A heavy mast hangs in a gimbal and is kept plumb by four rubber buffers on a deck round it. This part holds one buffer.

Take the deck's top as zero height, and the buffer's back face as the front plane:
- The buffer is 100 mm in diameter and 110 mm long. Its axis is 75 mm up, and one M12 screw from behind holds it.
- Two M16 tapped holes in the deck lie 45 mm behind the front plane, 130 mm apart.
- A steel stop bar, 200 mm wide and 20 mm high, is welded to the front at deck level.
- The buffer pushes backward with 18 kN in work, and with about 60 kN when the mast reaches the stop bar and has squeezed it to 57 mm.
- On one side, a container hangs 250 mm above the deck.
- Eight pieces a year.

The push is level and the fixing is flat on the deck, so an angle is the natural shape. It is sawn to length from S355 and drilled; nothing needs welding to make the corner. As no common rolled angle has these sizes, the legs are cut down from a larger one. That brings a root radius of 16 to 18 mm, of which the program draws the larger. It reaches up to 38 mm behind the front plane, but the M16 heads begin at 45 - 13 = 32 mm and would sit askew on it. So both holes are also spot-faced, 30 mm in diameter and 0.5 mm into the foot, which gives the heads a clean seat all round.

The upright is 150 mm high. It backs the whole buffer, whose top is at 125 mm, and stays under the container. The length of 200 mm matches the stop bar.

One bar over that whole length would be in the buffer's way. Rubber keeps its volume, so at the stop the buffer swells to about 100 x √(110 / 57) = 139 mm across. Its underside would come down to 5 mm, but the bar's top is at 20 mm and would chafe and pinch it. So the bar's designer is asked for two blocks in its place, as high and as deep as the bar but 40 mm wide, flush with the bracket's ends, with 120 mm free between them. Level with their tops the buffer is 2 x √(69.5² - 55²) = 85 mm wide, so it passes between them. Its middle bulges further than this average, for which the gap leaves room; there it may brush the deck, but only at the stop. The bracket's flat front takes the blocks as it is.

Both legs are 20 mm thick. Above the foot the push has a lever of 55 mm: 18,000 x 55 / (200 x 20² / 6) = 74 MPa, or 248 MPa at 60 kN. The foot is bent harder, across its two bolt holes: 18,000 x 65 / (165 x 20² / 6) = 106 MPa, or 355 MPa at 60 kN. S355 of this thickness yields at 345 MPa, so the foot's surface just yields at the stop. The whole section gives way only at 345 x 165 x 20² / 4 = 5.7 kN m, against 60 kN x 65 mm = 3.9 kN m, so the foot holds.

The foot runs 80 mm back, away from the mast, so the push presses its rear edge down. The bolts hold with a 35 mm lever: 18 x 75 / 35 / 2 = 19 kN each, or 64 kN at the stop, which suits M16. Clearance holes are 17.5 mm for these and 13.5 mm for the buffer's screw.

The two blocks are pieces of their own and are not in the model below.

The part in build123d (millimetres):

```python
"""Centring bracket. Holds one of the four buffers that keep the mast plumb"""

from build123d import *

def grid(xs, ys):
    return [(x, y) for x in xs for y in ys]


def pair(half, middle=0):
    return (middle - half, middle + half)


Y = Vector(0, 1, 0)
Z = Vector(0, 0, 1)
UP = (Align.CENTER, Align.CENTER, Align.MIN)
CLEAR = {3: 3.4, 6: 6.6, 8: 9, 10: 11, 12: 13.5, 16: 17.5, 20: 22}
CENTRING_ANGLE, CENTRING_L, CENTRING_Z, CENTRING_BOLTS = (80, 150, 20, 18), 200, 75, grid(pair(65), [45])  # CENTRING_ANGLE: foot, upright, thickness, root radius
SPOT_FACE = (30, 0.5)  # diameter, and depth in the foot; it clears the root radius from under the M16 heads


def drill(diameter, points, along, depth):
    """Holes in the part being built, from points on a face."""
    with Locations(*[Plane(origin=p, z_dir=along) for p in points]):
        Cylinder(diameter / 2, depth, align=UP, mode=Mode.SUBTRACT)


def angle_bar(section, length, holes=()):
    """A sawn angle along X, its heel on the axis, legs along +Y and +Z."""
    w, h, wall, root = section
    with BuildPart() as part:
        with BuildSketch(Plane.YZ) as sketch:
            Polygon((0, 0), (w, 0), (w, wall), (wall, wall), (wall, h), (0, h), align=None)
            fillet(sketch.vertices().sort_by_distance((wall, wall, 0))[0], root)
        extrude(amount=length / 2, both=True)
        for hole in holes:
            drill(*hole)
    return part.part


wall, root = CENTRING_ANGLE[2:]
seats = (SPOT_FACE[0], [(x, y, wall - SPOT_FACE[1]) for x, y in CENTRING_BOLTS], Z, root)  # cut before the holes

result = angle_bar(CENTRING_ANGLE, CENTRING_L, [seats, (CLEAR[16], [(x, y, 0) for x, y in CENTRING_BOLTS], Z, wall), (CLEAR[12], [(0, 0, CENTRING_Z)], Y, wall)])
```
